The pilot switches a small camera drone on with this button and reads its state from the light in it. We need 50,000 a year.

Take the centre of the window in the roof's outer face as datum, z up. The window is 11.3 × 7.7 mm with 2.15 mm corners. Its walls run down as a guide to z −10.4, opening by 0.7° a side; the guide's lower end is a flat rim, 13.8 × 10.2 outside. Straight below, the key of a tactile switch has its top at z −17.6. It is 2 mm across, needs 4 N and moves 0.25 mm. A lamp sits on the board beside it.

Fingers will press anywhere on the face. The button goes in from below before the roof is closed, and must not fall out when the drone is upside down. Cables pass 6 mm to either side of the middle.

Light has to pass and the face gets handled, so the button is polycarbonate, moulded in a polished tool. It is a hollow cap with 1.2 mm walls, 11 × 7.4 at the roof's face and 0.6 proud, with a 0.5 radius round the top.

A press near an edge is the hard case. The skirt fills the whole guide, 10.4 deep, with 0.15 a side. It can tilt by 0.3 in 10.4, under 2°, which moves the foot of the stem by less than 0.4. The stem is about 2.5 across there, so it still covers the middle of the 2 mm key. A cross rib 1.3 thick stiffens the stem down to the skirt's edge.

Two ears under the guide's rim, 10.2 over both and 1.2 thick, keep the button in. They leave 0.4 of free lift, so the switch is never held down by them. The skirt follows the guide's draft, which also lets it leave the tool.

CAD program (FreeCAD, mm):

```python
"""Power button. The roof light, lit by the lamp below it. Its deep skirt runs in the roof's guide and keeps the stem on the power switch; its ears keep it in. z points up; the brief's datum, the centre of the roof's window, lies at x -1.5, y 0, z 62.4."""

import math
import FreeCAD as App
import Part
from FreeCAD import Vector

WALL, TUB_WALL = 1.2, 1.4  # walls of the button, and of the drone's lower shell
DRAFT = 0.7
PLAY = 0.2
REAR_Z = 17
SEAT_H = 2.8
BELLY_Z = REAR_Z - SEAT_H
FLOOR_Z = BELLY_Z + TUB_WALL
ROOF = [(-56, 14.6, 47.5), (-47, 15.2, 53.6), (-38, 15.7, 57.9), (-25, 16.2, 60.3), (-7, 16.6, 62.2), (10, 17, 62.4), (38, 17.2, 61.5), (56, 16.6, 60.5), (67, 15.6, 59), (73, 14.8, 56.8), (79, 13.8, 53)]
BUTTON_X, BUTTON_L, BUTTON_W = -1.5, 11, 7.4
PACK_H = 20
PACK_Z = FLOOR_Z + PLAY
TUNNEL_Z = PACK_Z + PACK_H + 0.3
TRAY_Z = TUNNEL_Z + WALL
BOARD_T = 1
BOARD_Z = TRAY_Z + 4
BOARD_TOP = BOARD_Z + BOARD_T
SWITCH_H = 2.5
BUTTON_STOP = 52
BUTTON_PLAY = 0.4
BUTTON_LOW = BUTTON_STOP - BUTTON_PLAY - WALL
BUTTON_PROUD = 0.6


def tan(degrees):
    return math.tan(math.radians(degrees))


def rect(x0, x1, y0, y1, r=0):
    return [(x1, y0, r), (x1, y1, r), (x0, y1, r), (x0, y0, r)]


def pad(x, y, length, width, r=0):
    return rect(x - length / 2, x + length / 2, y - width / 2, y + width / 2, r)


def outline(corners, z=0, inset=0):
    """The wire through anticlockwise corners (x, y, radius), moved in by inset."""
    points, bends = [Vector(x, y, z) for x, y, _ in corners], []
    for k, p in enumerate(points):
        a, b = (p - points[k - 1]).normalize(), (points[(k + 1) % len(points)] - p).normalize()
        turn = math.atan2(a.cross(b).z, a.dot(b))
        inward = Vector(-a.y - b.y, a.x + b.x, 0).normalize()
        p = p + inward * (inset / math.cos(turn / 2))
        r = corners[k][2] and max(corners[k][2] - math.copysign(1, turn) * inset, 0.2)
        run = r * math.tan(abs(turn) / 2)
        bends.append((p - a * run, p + inward * math.copysign(r / math.cos(turn / 2) - r, turn), p + b * run) if r else (p,))
    edges = []
    for k, bend in enumerate(bends):
        if len(bend) > 1:
            edges.append(Part.Arc(*bend).toShape())
        edges.append(Part.LineSegment(bend[-1], bends[(k + 1) % len(bends)][0]).toShape())
    return Part.Wire(edges)


def tiers(*levels, edge=0):
    """A ruled solid through levels (corners, z, inset); edge rounds the rim of the last."""
    solid = Part.makeLoft([outline(*level) for level in levels], True, True)
    if edge:
        rim = [e for e in solid.Edges if all(abs(v.Z - levels[-1][1]) < 1e-4 for v in e.Vertexes)]
        solid = solid.makeFillet(edge, rim)
    return solid


def prism(corners, z0, z1, draft=DRAFT, inset=0, edge=0):
    """An outline drawn from z0 to z1, narrowing by its draft."""
    return tiers((corners, z0, inset), (corners, z1, inset + abs(z1 - z0) * tan(draft)), edge=edge)


def post(x, y, z0, z1, d, draft=DRAFT):
    """A round boss or core pin, d across at z0, narrowing toward z1."""
    height = abs(z1 - z0)
    return Part.makeCone(d / 2, d / 2 - height * tan(draft), height, Vector(x, y, z0), Vector(0, 0, math.copysign(1, z1 - z0)))


def roof(x):
    """Half width, height and slope of the roof's middle band."""
    line = Part.BSplineCurve()
    line.interpolate(Points=[Vector(*row) for row in ROOF], Parameters=[row[0] for row in ROOF])
    return line.value(x).y, line.value(x).z, line.getDN(x, 1).z


def button_outline(z0, z1, inset=0, edge=0):
    """The button's outline, which has its size in the roof's face."""
    return prism(pad(BUTTON_X, 0, BUTTON_L, BUTTON_W, 2), z0, z1, inset=inset - (roof(BUTTON_X)[1] - z0) * tan(DRAFT), edge=edge)


def button_cap(wall=0):
    return button_outline(BUTTON_LOW - wall, roof(BUTTON_X)[1] + BUTTON_PROUD - wall, wall, 0 if wall else 0.5)


top = roof(BUTTON_X)[1]
ears = prism(pad(BUTTON_X, 0, 6, BUTTON_W + 2.8, 0.6), BUTTON_LOW, BUTTON_LOW + WALL, 0)
button = button_cap().fuse(ears).removeSplitter()
button = button.cut(button_cap(WALL))
stem = post(BUTTON_X, 0, top, BOARD_TOP + SWITCH_H, 2.9, 0.6)
rib = prism(pad(BUTTON_X, 0, 1.3, BUTTON_W - 1), top, BUTTON_LOW, 0.6)
button = button.multiFuse([stem, rib]).removeSplitter()

result = button
Part.show(result)
```
